Three small robot joints each need a carrier that holds the motor's stator and the shaft's rear bearing in line. 600 a year.

Datum: the front face, against the bearing flange; depths run rearward.

- Bearing flange: a 60 mm pilot, 2 long.
- Joint housing: 80 mm bore with a shelf at 4, open 67 mm. Twelve M3 screws on a 73 mm circle clamp the part there; two M2.5 screws on the same circle tie it to the gear. The M3 screws are pitched at 22.5° but leave out 90, 135, 180 and 270°, counted anticlockwise from the joint's side port as seen from the front. There the shelf has 20 mm round notches, which let the motor leads pass and, at 90 and 270°, take the heads of the M2.5 screws.
- Stator: 60 mm outside, bonded, its stack from 13.5 to 28.5, windings 4 mm beyond. Air gap to the rotor: 0.6 mm.
- Rear bearing: 37 × 7 mm from 33.5, free to slide on a 2 mm wave washer that pushes with about 90 N.
- Brake: face at 44, a 33 mm pilot, three M3 screws on a 57 mm circle.
- Four motor leads leave sideways at 30.
- Torque: under 2 N m from the motor. The gear is clamped by the same M3 screws, so its 120 N m also passes through the clamped rim. The motor's heat must get out.

An air gap of 0.6 mm leaves little room for error, so stator bore and bearing seat are turned in one chucking from the front. The same 60 mm bore takes the bearing flange's pilot, which puts both bearings on one axis. 6061-T6 turns easily and leads the heat to the joint's housing.

The can is 66 mm outside, which slips through the shelf with 0.5 mm all round and leaves a 3 mm wall. That is ample for 2 N m. A 4 mm flange rests on the shelf and is clamped by the long M3 screws; it passes the gear's 120 N m on by friction.

The stator stops on a 1.5 mm ledge, with room behind it for the windings. The bearing seat has 0.03 mm of play and is 9 mm deep, for bearing and washer; a 1.5 mm lip backs the washer and centres the brake. The brake's threads are blind, 7.5 mm deep. The leads leave by four 3 mm holes at 31, 1 mm behind the brief's 30. At 30 the holes would reach forward to 28.5, the very face of the stator's ledge, and leave it no thickness there. At 31 they leave 1 mm to the ledge's face and 1 mm to the floor behind; the leads are flexible and follow.

CAD program (build123d, mm):

```python
"""Wrist motor housing. The origin lies midway along it: the front face is at z = 22 and the brake's face at z = -22, so depths run toward -z."""

import math
from dataclasses import dataclass
from typing import NamedTuple
from build123d import *

FLOATING = 0.03  # play of an outer ring that slides or is bonded
SLIP = 0.04  # play of a spigot or a running seat
PITCH = {2.5: 0.45, 3: 0.5, 4: 0.7, 5: 0.8, 6: 1, 8: 1.25, 10: 1.5, 12: 1.75, 16: 2}
CLEAR = {2.5: 2.9, 3: 3.4, 4: 4.5, 5: 5.5, 6: 6.6, 8: 9, 10: 11, 12: 13.5}
WASHER = {5: (5.3, 10, 1), 8: (8.4, 16, 1.6), 10: (10.5, 20, 2)}  # ISO 7089, hardened, under the hubs' screws: bore, outside, thickness


@dataclass(frozen=True)
class Tail:
    """What lies behind the motor: rear bearing, encoders and power board"""
    name: str
    tube_r: float  # output tube
    tube_wall: float
    tube_seat_r: float
    bush_r: float
    bearing: tuple  # number, bore, outside, width
    waves: int  # of the washer that preloads it
    flange_r: float  # encoder flange
    rim_r: float
    height: float
    screw_r: float  # brake screws
    screw: int
    ring_r: float  # encoder rings
    board_r: float
    standoff: int
    lead: float  # a motor wire
    sleeve: float  # where it passes a wall
    phase_r: float  # its terminal
    terminal_hole: float


LARGE = Tail("Large", 16, 3, 15, 17, ("6808", 40, 52, 7), 5, 46, 36, 12, 41.5, 4, 24, 46, 10, 3, 5, 39.8, 3.2)
SMALL = Tail("Small", 9, 1.5, 8.5, 9.5, ("6805", 25, 37, 7), 4, 32, 25, 11, 28.5, 3, 16, 32, 8, 1.6, 3, 29, 2.15)
RING_WIDTH = 4
RING_LIP = 0.8
BRAKE_ANGLES = (0, 120, 240)
BOARD_T = 1.6
CLIP_STANDOFF = 6
WAVE_WASHER = 2
BEARING_LIP = 1.5
LEAD_RISE = 2.5  # from the floor behind the windings to the wrist's lead holes, midway to the stator's ledge
LEAD_ANGLES = (84, 120, 156)
RING_REBATE = 1
PILOT = 3
SEAL_WEB = 1.5
GASKET_SET = 0.8
RIM_RUN_OUT = 28


@dataclass(frozen=True)
class Size:
    """One size of joint. Its z runs along the axis toward the output, its x through the side port."""
    name: str
    tail: Tail
    r: float  # barrel
    wall: float
    nose_r: float  # the egg's small end, which leads the cables to the port
    nose_x: float
    back: float  # cap face
    front: float
    face: float  # where the next link seats
    port: float
    neck_r: float
    flare_r: float
    port_r: float
    depth: float  # of the spigots
    spigot_r: float
    spigot_wall: float
    port_screw: int
    port_angles: tuple  # of the radial screws, to each side of each dowel
    dowels: tuple  # diameter, pulling thread and depth in the spigot of the two that carry the torque across it
    cap_h: float
    cap_wall: float
    cap_screw: int
    cap_inset: float
    hub_r: float
    hub_floor: float
    hub_screws: tuple  # count, thread, radius
    hub_pilot: float  # how far the hub reaches over the reducer's output ring
    v_ring: tuple  # type, height of its section, width on its seat, fitted and free width
    gap_t: float  # gap ring
    gear: tuple  # reducer's size, the joint's rated and peak N m and degrees a second, reducer's grams
    ratio: int
    gear_length: float
    flex_r: float
    cup: tuple  # the flexspline's length and its boss's radius, as in a long-cup component set
    output_r: float
    gear_screws: tuple  # places round the circle, thread, radius
    tie_screw: int  # two of them hold the cartridge together
    wave: tuple  # the wave generator's cam radius inside its flexible bearing, its width, and its depth in the case
    flange_t: float
    shelf: float  # height of the ring that carries the cartridge
    motor: tuple  # outside, stack, air gap's diameter, rotor bore, end winding, N m
    can_r: float
    bearing: tuple
    seal: tuple
    inner_seal: tuple  # between rotor shaft and output tube
    shaft_screws: tuple  # count, thread, radius
    shaft_room_r: float
    brake: tuple  # radius, length, N m

    slip = property(lambda j: round(SLIP + j.r / 1400, 2))  # play of its wide spigots
    gear_r = property(lambda j: j.r - j.wall)
    track_z = property(lambda j: j.front - RING_REBATE)
    track_r = property(lambda j: j.output_r + j.v_ring[1] + 1)
    v_ring_top = property(lambda j: j.track_z + j.v_ring[3])
    output_z = property(lambda j: j.v_ring_top + j.hub_pilot)
    hub_washer_t = property(lambda j: WASHER[j.hub_screws[1]][2])
    gear_top = property(lambda j: j.front - j.gap_t)
    gear_z = property(lambda j: j.gear_top - j.gear_length)
    gear_pilot_r = property(lambda j: j.flex_r + 3)
    wave_z = property(lambda j: j.gear_z + j.wave[2])
    cup_top = property(lambda j: j.wave_z + j.cup[0])
    can_z = property(lambda j: j.gear_z - j.flange_t)
    shelf_z = property(lambda j: j.can_z - j.flange_t)
    shelf_r = property(lambda j: j.can_r + 0.5)
    seal_z = property(lambda j: j.gear_z - j.seal[2])
    bearing_z = property(lambda j: j.seal_z - SEAL_WEB - j.bearing[3])
    inner_seal_z = property(lambda j: j.wave_z - PILOT - 0.5 - j.inner_seal[2])
    stack_top = property(lambda j: j.bearing_z - 1 - j.motor[4])
    stack_z = property(lambda j: j.stack_top - j.motor[1])
    wall_z = property(lambda j: j.stack_z - j.motor[4] - 1)
    rear_z = property(lambda j: j.wall_z - j.tail.bearing[3])
    brake_z = property(lambda j: j.rear_z - WAVE_WASHER - BEARING_LIP)
    encoder_z = property(lambda j: j.brake_z - j.brake[1])
    post_z = property(lambda j: j.encoder_z - j.tail.height)
    tube_z = property(lambda j: j.post_z - 1 - RING_WIDTH + RING_LIP)
    power_z = property(lambda j: j.post_z - j.tail.standoff)
    logic_z = property(lambda j: j.power_z - BOARD_T - j.tail.standoff)
    clip_z = property(lambda j: j.logic_z - BOARD_T - CLIP_STANDOFF)
    cap_z = property(lambda j: -j.back - GASKET_SET)
    gate_x = property(lambda j: -round(j.r / 3))
    rim_chamfer = property(lambda j: j.wall / 2)
    rim_run_out = property(lambda j: RIM_RUN_OUT * (j.flare_r > j.front))
    # The leads leave the motor at four of the places of the reducer's screws, where the shelf is notched instead.
    lead_pitch = property(lambda j: 720 / j.gear_screws[0])
    lead_angles = property(lambda j: [(round(LEAD_ANGLES[1] / j.lead_pitch) + k) * j.lead_pitch for k in (-1, 0, 1)])
    brake_angle = property(lambda j: -j.lead_pitch * (90 // j.lead_pitch))


SHOULDER = Size("Shoulder", LARGE, r=88, wall=6, nose_r=50, nose_x=64, back=128, front=74, face=92, port=118, neck_r=72, flare_r=80,
                port_r=70, depth=20, spigot_r=70, spigot_wall=11, port_screw=6, port_angles=(18, 36, 54), dowels=(12, 6, 8),
                cap_h=10, cap_wall=2.5, cap_screw=4, cap_inset=8, hub_r=80, hub_floor=10, hub_screws=(8, 10, 48), hub_pilot=3, v_ring=("VL-130", 6.5, 6, 8, 10.5), gap_t=6,
                gear=(45, 650, 1070, 120, 6200), ratio=120, gear_length=58, flex_r=57, cup=(50.3, 36), output_r=66, gear_screws=(24, 6, 75.5), flange_t=6, shelf=18,
                motor=(130, 28, 92, 62, 6, 6.8), can_r=69.5, bearing=("6813", 65, 85, 10), seal=(70, 90, 7), inner_seal=(32, 52, 5),
                tie_screw=4, wave=(40, 16, 5), shaft_screws=(6, 4, 30), shaft_room_r=25, brake=(58, 22, 12))
WRIST = Size("Wrist", SMALL, r=44, wall=4, nose_r=26, nose_x=29, back=76, front=60, face=69, port=57, neck_r=40, flare_r=40,
             port_r=35, depth=12, spigot_r=35, spigot_wall=7, port_screw=4, port_angles=(25, 50), dowels=(6, 4, 5),
             cap_h=7, cap_wall=2, cap_screw=3, cap_inset=6, hub_r=40, hub_floor=4.5, hub_screws=(6, 5, 21.5), hub_pilot=2, v_ring=("VA-60", 5, 5.5, 7, 9), gap_t=4,
             gear=(20, 60, 107, 180, 720), ratio=100, gear_length=30, flex_r=26, cup=(28.8, 16), output_r=31, gear_screws=(16, 3, 36.5), flange_t=4, shelf=12,
             motor=(60, 15, 44, 33, 4, 0.75), can_r=33, bearing=("6807", 35, 47, 7), seal=(40, 50, 4), inner_seal=(18, 24, 3),
             tie_screw=2.5, wave=(17.8, 8, 4), shaft_screws=(4, 3, 15), shaft_room_r=11, brake=(32, 14, 1.2))
Z = Vector(0, 0, 1)


def polar(r, angle, z=0):
    return Vector(r * math.cos(math.radians(angle)), r * math.sin(math.radians(angle)), z)


class Bore(NamedTuple):
    """A drilled hole. A tapped one has its thread's diameter; the drill goes three pitches deeper in a blind one, and the tap two past a through one."""
    at: Vector
    along: Vector
    d: float
    depth: float
    tap: bool = False
    blind: bool = False
    sink: float = 0
    ream: bool = False

    core = property(lambda b: round((b.d - PITCH[b.d]) * 20) / 20 if b.tap else b.d)
    threaded = property(lambda b: b.depth + (0 if b.blind else 2 * PITCH[b.d] + 0.1))
    drilled = property(lambda b: b.threaded + (3 * PITCH[b.d] if b.blind else 0.5) if b.tap else b.depth + 1)
    tip = property(lambda b: b.drilled + 0.3 * b.core)


def tapped(points, along, d, depth, blind=False):
    return [Bore(Vector(p), along, d, depth, True, blind) for p in points]


def cleared(points, along, screw, depth):
    return [Bore(Vector(p), along, CLEAR[screw], depth) for p in points]


def drill(bores):
    """Cuts the holes into the part that is being built."""
    cuts = []
    for b in bores:
        side = [(0, -1), (b.sink / 2, -1), (b.sink / 2, 0), (b.d / 2, (b.sink - b.d) / 2)] if b.sink else [(0, -1), (b.d / 2, -1)]
        side += [(b.d / 2, b.threaded), (b.core / 2, b.threaded)] if b.tap else []
        side += [(b.core / 2, b.drilled), (0, b.tip)]
        section = Face(Wire.make_polygon([(r, 0, z) for r, z in side]))
        cuts.append(Solid.revolve(section, 360, Axis.Z).moved(Plane(b.at, z_dir=b.along).location))
    if cuts:
        add(cuts, mode=Mode.SUBTRACT)


def chamfered(profile):
    """A turned section as plain points: (r, z, c) is a corner with a chamfer c."""
    points = []
    for k, p in enumerate(profile):
        if len(p) == 2:
            points.append(p)
            continue
        for q in (profile[k - 1], profile[(k + 1) % len(profile)]):
            step = p[2] / math.dist(p[:2], q[:2])
            points.append((p[0] + (q[0] - p[0]) * step, p[1] + (q[1] - p[1]) * step))
    return points


def turned(profile, bores=()):
    with BuildPart() as piece:
        with BuildSketch(Plane.XZ):
            Polygon(*chamfered(profile), align=None)
        revolve(axis=Axis.Z)
        drill(bores)
    return piece.part


def reducer_screws(j: Size, z):
    """Class 12.9. At a friction of 0.15 the wrist's twelve hold 240 N m: twice what its brake can put on them."""
    places, _, r = j.gear_screws
    notched = [a % 360 for a in (*j.lead_angles, j.brake_angle)]
    return [polar(r, a, z) for a in (360 * k / places for k in range(places)) if a not in notched]


def tie_screws(j: Size, z):
    return [polar(j.gear_screws[2], j.brake_angle + side, z) for side in (0, 180)]


def lead_holes(j: Size):
    """Angle and sleeve of the three phases and of the winding's thermistor."""
    return [*[(a, j.tail) for a in j.lead_angles], (j.brake_angle, SMALL)]


def brake_pilot_r(t: Tail):
    return t.bearing[2] / 2 - 2


def motor_housing_section(j: Size):
    outer, bore, seat, lip = j.gear_r - j.slip / 2, j.motor[0] / 2, (j.tail.bearing[2] + FLOATING) / 2, brake_pilot_r(j.tail)
    leads = [Bore(polar(j.can_r, a, j.wall_z + LEAD_RISE), -polar(1, a), t.sleeve, j.can_r - bore + 1.5) for a, t in lead_holes(j)]
    return ([(lip, j.brake_z), (j.can_r, j.brake_z, 0.8), (j.can_r, j.shelf_z), (outer, j.shelf_z, 0.5), (outer, j.can_z, 0.3), (bore, j.can_z, 0.5), (bore, j.stack_z),
             (bore - 1.5, j.stack_z), (bore - 1.5, j.wall_z), (seat, j.wall_z, 0.5), (seat, j.brake_z + BEARING_LIP), (lip, j.brake_z + BEARING_LIP)],
            cleared(reducer_screws(j, j.can_z), -Z, j.gear_screws[1], j.flange_t) + cleared(tie_screws(j, j.can_z), -Z, j.tie_screw, j.flange_t) + leads
            + tapped([polar(j.tail.screw_r, a, j.brake_z) for a in BRAKE_ANGLES], Z, j.tail.screw, j.wall_z - j.brake_z if j is SHOULDER else 7.5, j is not SHOULDER))


j = WRIST

result = turned(*motor_housing_section(j))
```
